Design the plate over a wet bench's work space. It is lowered in with everything mounted. Positions in mm: behind the cabinet's front, then from its left face.

- Space between walls: 10 to 1100, 10 to 1790.
- Below: side ledges tapped M5 at 120, 570 and 1040, on lines 20 and 1780; a door track tapped M5 at 46, every 320 from 100 to 1700.
- Above: fan filter, 575 x 1175, 20 kg, about (667, 900), blowing down; M5 fixings 400 x 1200 apart. Lamp pane, 150 x 1080, about (280, 900); six M5 fixings, 130 apart across, 500 along.
- Two door locks: 6 mm bolts drop at (28.3, 916) and (14.3, 884); two M5 fixings each, 42 behind the bolt, 16 apart.
- Two polypropylene ribs, 10 thick and 204 high, stand across it at 370 and 965 and stiffen it.

Acid fumes; keep it light. 12 a year.

Since the ribs take the bending, the plate itself can be thin: 10 mm polypropylene, about 11 kg. It welds to the ribs and resists the fumes. The laser cuts outline and openings; the threads are drilled and tapped afterwards.

- **Outline:** 1089 x 1779, half a millimetre clear of the walls all round, so the loaded unit can be lowered between them.
- **Fan opening:** 535 x 1135, which leaves the unit a seat 20 wide on every side.
- **Lamp opening:** 110 x 1040, again with 20 under the pane's edges. The land between the two openings is 64.5 wide and gives the front rib its footing.
- **Holes:** what is mounted from above screws into M5 threads in the plate, so nobody has to hold nuts below. Screws for ledges and track pass through 5.5 mm holes into threads underneath.
- **Bolts:** 10 mm holes leave 2 round each bolt. The front one lies so near the edge that it breaks out of it.

CAD program (OpenSCAD, mm):

```openscad
// Ceiling.

$fn = 96;

WIDTH = 1800;
WALL = 10;
SEAT_GAP = 0.5;
LEFT = WALL;
RIGHT = WIDTH - WALL;
FRONT = -WALL;
MIDDLE = WIDTH / 2;
GROOVE_X = [-28.3, -14.3];
BOLT_AT = [[GROOVE_X[0], MIDDLE + 16], [GROOVE_X[1], MIDDLE - 16]];  // each drops behind its shut door
LOCK_HOLES = [[-42, -8], [-42, 8]];
LEDGE = 20;
PARTITION_X = -1100;
FAN_UNIT = [575, 1175, 190];  // FFU 1175 x 575
FAN_AT = [-667, MIDDLE];
FAN_HOLES = [for (x = [-200, 200], y = [-600, 600]) [x, y]];
PANE = [150, 1080];
PANE_AT = [-280, MIDDLE];
PANE_HOLES = [for (x = [-65, 65], y = [-500, 0, 500]) [x, y]];
LEDGE_Y = [LEFT + LEDGE / 2, RIGHT - LEDGE / 2];
CEILING_SCREW_X = [-120, -570, -1040];
TRACK_HOLES = [for (y = [100 : 320 : WIDTH - 1]) [-46, y]];
CLEAR_5 = 5.5;  // clearance hole for M5

function shifted(points, by) = [for (p = points) p + by];

// A rectangle between limits.
module rect(u0, u1, v0, v1) {
    translate([u0, v0])
        square([u1 - u0, v1 - v0]);
}

// A rounded rectangle about a middle, grown all round.
module window(at, size, r, grow = 0) {
    translate(at)
        offset(r = r)
            square([size[0] + 2 * (grow - r), size[1] + 2 * (grow - r)], center = true);
}

module circles(d, points) {
    for (at = points)
        translate(at)
            circle(d = d);
}

linear_extrude(height = WALL)
    difference() {
        rect(PARTITION_X + SEAT_GAP, FRONT - SEAT_GAP, LEFT + SEAT_GAP, RIGHT - SEAT_GAP);
        window(FAN_AT, FAN_UNIT, 10, -20);
        window(PANE_AT, PANE, 10, -20);
        circles(5, concat(
            shifted(FAN_HOLES, FAN_AT),
            shifted(PANE_HOLES, PANE_AT),
            [for (at = BOLT_AT) each shifted(LOCK_HOLES, at)]
        ));
        circles(CLEAR_5, concat(
            TRACK_HOLES,
            [for (x = CEILING_SCREW_X, y = LEDGE_Y) [x, y]]
        ));
        circles(10, BOLT_AT);
    }
```
